Between two frames of a robot's body, 140 mm apart, the 3 mm top and bottom plates have free edges where the middle legs pass. Each edge needs a stiffener that also offers threads; the lower ones hold the belly cage.

Measure from the middle of the gap and from the plate's edge. M4 screws arrive through the plate at ±62, 6 mm inside the edge, and at ±40, 17 mm inside. They reach 6 to 7 mm past the plate. The top plate has only the pair at ±62.

Stay within 24 mm inward of the edge, where a switch hangs, and 26 mm outward, where the body's side ends. A hip drive swings past: keep 122 mm from its axis, which lies 145 mm outside the edge and 56 mm from the plate's inner face. The hip's two mounting plates, 8 mm thick, lie against the frames inside the gap, and leave 7 mm free beside the plate's inner face, and 9 mm at the screws.

The load is light: the cage and skid, about 5 kg, when the robot is lifted. Eight a year, visible from outside.

All this needs is a flat bar with four threads, so it is cut by laser from 6 mm 6061 plate and tapped in a jig.

The thickness comes from the screws: 6 mm gives M4 eight turns of thread, and the cage's screws use all of it. It also makes the bar twice as thick as the plate whose edge it stiffens. The hip's mounting plates stay 1 mm clear of it, so the bar can't be made thicker at its ends.

The length is 139.6, so it drops between the frames with 0.2 at each end. The width is 44, centred on the plate's edge. The inner 22 mm take the screws and stop short of the switch. The outer 22 mm fill the opening out to 4 mm short of the body's side. The outer inside corner is still √(123² + 50²) = 133 mm from the hip's axis, 11 more than the drive needs.

One hole pattern serves top and bottom; the top bars' threads at ±40 stay empty. The corners have a 2 mm radius.

The model, in CadQuery:

```python
"""Rail."""

import cadquery as cq

BULKHEAD_X = 70
RIB_X = 201
RAIL_Y = 125
RAIL_W = 44
RAIL_SCREW = (40, 108)
EDGE_Y = 119
EDGE_SCREWS = (62, 76, 145, RIB_X)
RAIL_T = 6
RAIL_THREADS = [(side * x, y - RAIL_Y) for x, y in ((EDGE_SCREWS[0], EDGE_Y), RAIL_SCREW) for side in (-1, 1)]

result = (
    cq.Workplane("XY")
    .box(2 * BULKHEAD_X - 0.4, RAIL_W, RAIL_T, centered=(True, True, False))
    .edges("|Z")
    .fillet(2)
    .cut(cq.Workplane("XY").pushPoints(RAIL_THREADS).circle(2).extrude(RAIL_T))
)
```
